In a three-pole relay this insulating piece joins the rocking iron to three contact blades. Measure from the rocking edge and the iron's underside. The iron is 20 mm wide and 2 mm thick, with two 2.2 mm holes 6.2 mm inward and 5 mm off centre.

The blades, 0.3 mm thick, lie 5 mm up at 10 mm pitch, each with two 1.6 mm holes, 4 mm apart about the same 6.2 mm line; a 1.6 mm clamp covers them. It has 1.7 mm recesses, 0.8 mm deep, over those holes, and 2.2 mm holes above the iron's, counterbored 3.6 mm wide and 0.6 mm deep. The middle blade's tail passes over a spring hook that reaches 2.9 mm up, 3.3 mm outward. Live leads run down past the iron's sides. An indicator lever, 27.4 mm inside and 29.4 outside, has 1.4 mm slots 15.7 mm inward and 2 mm up. A test button, 5 mm off centre, pushes inward about 6.5 mm up with as much as 50 N. A finger of the cover, 1.6 mm wide, hangs 4 mm up over the edge, 6.1 mm off centre on the side away from the button. 300,000 a year.

It insulates 250 V from the iron and takes a hard push, so it is moulded in PBT-GF30 V0. The tool parts through the axis of the two lever drivers, which leaves no undercut there.

A 1.5 mm plate lies on the iron and leaves 0.5 mm under the cover's finger. On it an 8 mm long seat brings the blades to 5 mm. Six 1.5 mm pegs locate them, and two 2 mm studs run through iron, seat and clamp and are hot-staked at both ends.

Two skirts reach 3.2 mm down beside the iron and screen it from the leads. A hood 0.8 mm thick lies between the spring's hook and the middle blade's tail. Without it only air would part live metal from the iron there.

The button meets a solid nose 7 mm high, so a push above the edge rocks the iron in. The drivers are 1.2 mm round and reach the lever's outer faces.

The model, in FreeCAD:

```python
"""Carrier."""

import math

import FreeCAD as App
import Part
from FreeCAD import Vector

DRAFT = 0.6
IRON = 2
CARRIER_W, CARRIER_L, CARRIER_BACK, CARRIER_T = 26.6, 17.5, 1.7, 1.5
SEAT_AT = -6.2
SEAT_L = 8
SEAT_Z = 5
CLAMP_T = 1.6
SKIRT_L, SKIRT_T, SKIRT_H, BOSS_AT, BOSS_L, BOSS_T = 5.8, 2.3, 3.2, -2.6, 1.9, 1
DRIVER_AT, DRIVER_D, DRIVER_L = -15.7, 1.2, 1.4
STUD_D, STUD_HEAD_D, STUD_HEAD_H, PEG_D, PEG_H, PEG_PITCH = 2, 3.2, 0.6, 1.5, 0.8, 4
NOSE_W, NOSE_L, NOSE_Z = 2.6, 1.1, 7
HOOD_W, HOOD_L, HOOD_Z, HOOD_T = 4.8, 5.2, 3.2, 0.8
PITCH = 10
BLADE_T = 0.3
POLES = (PITCH, 0, -PITCH)

X_AXIS, Y_AXIS, Z_AXIS = Vector(1, 0, 0), Vector(0, 1, 0), Vector(0, 0, 1)


def stud_length(head_d, head_h, d):
    """The length of shank that is upset into a head."""
    return head_h * (head_d / d) ** 2


def tapered(length, width, height, taper_x, taper_y):
    """A block on the XY plane whose sides lean in by the given angles."""
    x, y = length / 2, width / 2
    dx = height * math.tan(math.radians(taper_x))
    dy = height * math.tan(math.radians(taper_y))
    block = Part.makeWedge(-x, 0, -y, -y + dy, -x + dx, x, height, y, y - dy, x - dx)
    # the wedge narrows along Y, so stand it up
    return block.rotated(Vector(), X_AXIS, 90)


def rounded(length, width, height, r, taper):
    """A tapered block with rounded corners."""
    top_r = r - height * math.tan(math.radians(taper))
    x, y = length / 2 - r, width / 2 - r
    parts = [tapered(2 * x, width, height, 0, taper)]
    for angle, cx, cy in (0, x, y), (90, -x, y), (180, -x, -y), (270, x, -y):
        corner = Part.makeCone(r, top_r, height, Vector(), Z_AXIS, 90)
        parts.append(corner.rotated(Vector(), Z_AXIS, angle).translated(Vector(cx, cy, 0)))
    block = tapered(length, 2 * y, height, taper, 0)
    return block.multiFuse(parts).removeSplitter()


staked = True

stud = 0 if staked else stud_length(STUD_HEAD_D, STUD_HEAD_H, STUD_D)
stud_top = SEAT_Z + BLADE_T + CLAMP_T - STUD_HEAD_H

carrier = Part.makeBox(
    CARRIER_L + CARRIER_BACK, CARRIER_W, CARRIER_T, Vector(-CARRIER_L, -CARRIER_W / 2, IRON)
)
upright = [e for e in carrier.Edges if e.BoundBox.ZLength > CARRIER_T / 2]
carrier = carrier.makeFillet(0.4, upright)
seat = rounded(SEAT_L, CARRIER_W, SEAT_Z - IRON - CARRIER_T, 0.4, 1)
carrier = carrier.fuse(seat.translated(Vector(SEAT_AT, 0, IRON + CARRIER_T)))

for side in (-1, 1):
    # skirts that screen the iron from the leads
    skirt_at = Vector(CARRIER_BACK - SKIRT_L / 2, side * (CARRIER_W - SKIRT_T) / 2, IRON)
    skirt = rounded(SKIRT_L, SKIRT_T, SKIRT_H, 0.4, 1).rotated(Vector(), X_AXIS, 180)
    carrier = carrier.fuse(skirt.translated(skirt_at))

    boss_at = Vector(BOSS_AT, side * CARRIER_W / 2, IRON)
    for turn, height, taper in (0, CARRIER_T, 1), (180, BOSS_L, 10):
        boss = tapered(BOSS_L, 2 * BOSS_T, height, taper, taper)
        boss = boss.rotated(Vector(), X_AXIS, turn)
        carrier = carrier.fuse(boss.translated(boss_at))

# nose for the test button
nose = tapered(2 * NOSE_L, NOSE_W, NOSE_Z - IRON, DRAFT, DRAFT)
nose = nose.translated(Vector(0, PITCH / 2, IRON))
# hood between the spring and the middle blade's tail
hood = rounded(HOOD_L, HOOD_W, HOOD_T, 0.6, 1)
hood = hood.translated(Vector(HOOD_L / 2, 0, HOOD_Z))
carrier = carrier.fuse(nose).fuse(hood)

for side in (-1, 1):  # drivers for the flag lever
    driver_at = Vector(DRIVER_AT, side * CARRIER_W / 2 - DRIVER_L, IRON)
    driver = Part.makeCylinder(DRIVER_D / 2, 2 * DRIVER_L, driver_at, Y_AXIS)
    carrier = carrier.fuse(driver)

for x in (SEAT_AT - PEG_PITCH / 2, SEAT_AT + PEG_PITCH / 2):
    for y in POLES:
        peg = Part.makeCylinder(PEG_D / 2, PEG_H, Vector(x, y, SEAT_Z))
        carrier = carrier.fuse(peg)

for y in (-PITCH / 2, PITCH / 2):
    shank = Part.makeCylinder(STUD_D / 2, stud_top + 2 * stud, Vector(SEAT_AT, y, -stud))
    carrier = carrier.fuse(shank)
    if staked:
        for z in (-STUD_HEAD_H, stud_top):
            head = Part.makeCylinder(STUD_HEAD_D / 2, STUD_HEAD_H, Vector(SEAT_AT, y, z))
            carrier = carrier.fuse(head)

result = carrier.removeSplitter()
Part.show(result)
```
